This cover closes the left side of an outdoor robot between its roof and its wheels, and comes off for access to the battery door. Origin: the floor at the robot's middle, x forward, y left, z up. The roof's lower edge runs through x, z = (-359, 377), (-256, 408), (-215, 408), (140, 358) and (335, 345); a foam strip needs a 2 mm gap below it. The roof's side is flush at y 273. The battery door's screw heads reach y 268.5. A lamp housing lies ahead; its rear edge leans forward from x 304.5 at z 292 to x 334 at z 343. Tyres of 260 mm diameter steer about x ±225, y 220, and stick out past the side when turned. The cover should reach down to about z 180 between them. Four M4 screws from the wheel wells hold it to the robot's deck, by two nylon blocks (x 294 and -281) and two nylon tabs (x ±129) that are bonded to its inside; the cover itself needs no holes. It sees rain, spray and knocks from hands; 100 a year.

A large, shallow cover at 100 a year suits vacuum forming: one plain mould, ABS sheet, then a router for the outline and paint.

Between the flush face at 273 and the screw heads at 268.5 there are 4.5 mm. A 3.5 mm wall leaves 1 mm of air. The faces are flat facets that follow the roof's, joined by 10 mm radii, over which the warm sheet draws easily.

The top edge copies the roof's, 2 mm lower, for the foam. Over the wheels the edge lies at z 293, 33 mm above the tyres. Between them the skirt goes down to 180, and its ends slant from x ±122 at the top to ±81 at the foot, because the turned tyre sweeps widest near its axle. The skirt's corners are rounded to 7 mm so that they don't start cracks. A wing emblem is sunk 0.8 mm into the side. The router cuts it too, which leaves 2.7 mm of wall and a flat inner face; formed by the mould, it would bulge inward and leave only 0.2 mm of air over one of the screw heads.

The part in FreeCAD (millimetres):

```python
"""Left flank."""

import FreeCAD as App
import Part
from FreeCAD import Vector

WALL = 3.5
SKIN_R = 10
SEAL_GAP = 2
ROOF_Z, SIDE_Y, ARCH_Z, SKIRT_Z = 453, 273, 293, 180
WAIST, HIP, HIP_LOW, ARCH_REAR = (143, SIDE_Y, 361), (-198, 261, 410), (-76, SIDE_Y, 358), (-122, SIDE_Y, ARCH_Z)
NOSE_TIP, NOSE_CORNER, HOOD_TOP = (371, 225, 363), (416, 133, 372), (234, 142, ROOF_Z)
SHOULDER, DECK_REAR, TAIL_TOP, TAIL_TIP = (143, 212, 438), (-215, 0, ROOF_Z), (-317, 0, 446), (-379, 0, 411)
TAIL_CREASE = [(-292, 254, 398), (-295, 259, ARCH_Z), (-358, 232, 377)]
TAIL_FLANK = [(TAIL_TIP[0], 222, 412), (-262, 222, 443), (TAIL_TOP[0], 150, TAIL_TOP[2])]
FENDER = [WAIST, (222, SIDE_Y, ARCH_Z), NOSE_TIP]
REAR_FENDER = [HIP, HIP_LOW, ARCH_REAR]
FACETS = [
    [HOOD_TOP, (HOOD_TOP[0], 0, ROOF_Z), NOSE_CORNER],  # hood
    [NOSE_CORNER, NOSE_TIP, HOOD_TOP],  # hood's flank
    [DECK_REAR, TAIL_TOP, (TAIL_TOP[0], 9, TAIL_TOP[2])],  # rear deck
    [TAIL_TOP, TAIL_TIP, (TAIL_TIP[0], 9, TAIL_TIP[2])],  # tail slope
    TAIL_FLANK,
    [TAIL_TIP, (TAIL_TIP[0] - 4, 0, 340), (TAIL_TIP[0] - 4, 9, 340)],  # tail lip
    [HOOD_TOP, (DECK_REAR[0], 165, ROOF_Z), SHOULDER],  # shoulder
    [WAIST, HIP, SHOULDER],  # side, rear part
    [WAIST, NOSE_TIP, (222, 197, 436)],  # side, front part
    [NOSE_CORNER, (NOSE_CORNER[0] + 2, 133, 335), (NOSE_CORNER[0] + 2, 0, 335)],  # brow
    [NOSE_CORNER, NOSE_TIP, (NOSE_TIP[0] + 2, NOSE_TIP[1], 328)],  # brow's corner
    [HIP, HIP_LOW, WAIST], REAR_FENDER, TAIL_CREASE, FENDER]
SEAM = [(-390, 404), (-373, 404), (-359, 377), (-256, 408), (-215, 408), (140, 358), (335, 345), (369, 361), (404, 368), (430, 368)]  # x, z of the upper shell's edge
ARCH_X, SKIRT_X, FLANK_ENDS, FLANK_TIP = 122, 81, (-326, 304), (333.5, 343)
WING_DEEP = 0.8
WING = [[(26, 356), (102, 350), (96, 342), (17, 349)], [(11, 343), (88, 336), (65, 321), (-9, 326)], [(-18, 320), (59, 313), (42, 303), (-35, 305)],
        [(-76, 352), (8, 345), (-1, 337), (-78, 343)], [(-75, 337), (-9, 330), (-35, 315), (-55, 313)], [(-85, 214), (121, 351), (134, 351), (-82, 204)],
        [(-38, 217), (96, 313), (96, 296), (-12, 223)], [(54, 262), (93, 287), (93, 275), (58, 252)], [(104, 321), (138, 345), (138, 334), (104, 309)], [(106, 303), (138, 326), (138, 309), (108, 286)]]


def outline(points, y, depth, radius, reach=1000):
    """The x, z outline extruded along y, its corners within reach of x = 0 rounded."""
    corners = [Vector(x, y, z) for x, z in points]
    body = Part.Face(Part.makePolygon(corners + corners[:1])).extrude(Vector(0, depth, 0))
    edges = [e for e in body.Edges if e.BoundBox.YLength > depth / 2 and abs(e.CenterOfMass.x) < reach]
    return body.makeFillet(radius, edges)


def facet(corners):
    """A point and the outward normal of the plane through three corners."""
    a, b, c = [Vector(*corner) for corner in corners]
    normal = (b - a).cross(c - a).normalize()
    return a, normal if normal.dot(a - Vector(0, 0, 330)) > 0 else -normal


def skin_core():
    core = Part.makeBox(1000, 2 * (SIDE_Y - SKIN_R), ROOF_Z - SKIRT_Z + 30,
                        Vector(-500, SKIN_R - SIDE_Y, SKIRT_Z - SKIN_R - 30))
    for corners in FACETS:
        for side in (1, -1) if abs(facet(corners)[1].y) > 1e-6 else (1,):
            point, normal = facet([(x, side * y, z) for x, y, z in corners])
            core = core.cut(Part.makeCylinder(2000, 2000, point - normal * SKIN_R, normal))
    return core.Solids[0]


def skin(core, inset=0):
    """The faceted body with its edges rounded, or what lies that far inside it."""
    return core.makeOffsetShape(SKIN_R - inset, 1e-4, inter=True, join=0)


def lowered(points):
    return [(x, z - SEAL_GAP) for x, z in points]


def flank_section():
    points = [*lowered(SEAM[2:6]), FLANK_TIP, (FLANK_ENDS[1], ARCH_Z), (ARCH_X, ARCH_Z), (SKIRT_X, SKIRT_Z),
              (-SKIRT_X, SKIRT_Z), (-ARCH_X, ARCH_Z), (FLANK_ENDS[0], ARCH_Z)]
    return outline(points, 0, 300, 7, ARCH_X + 1)


core = skin_core()
flank = skin(core).common(flank_section())
flank = flank.cut(skin(core, WALL))
for feather in WING:
    flank = flank.cut(outline(feather, SIDE_Y - WING_DEEP, 2 * WING_DEEP, 1.6))

result = flank
Part.show(result)
```
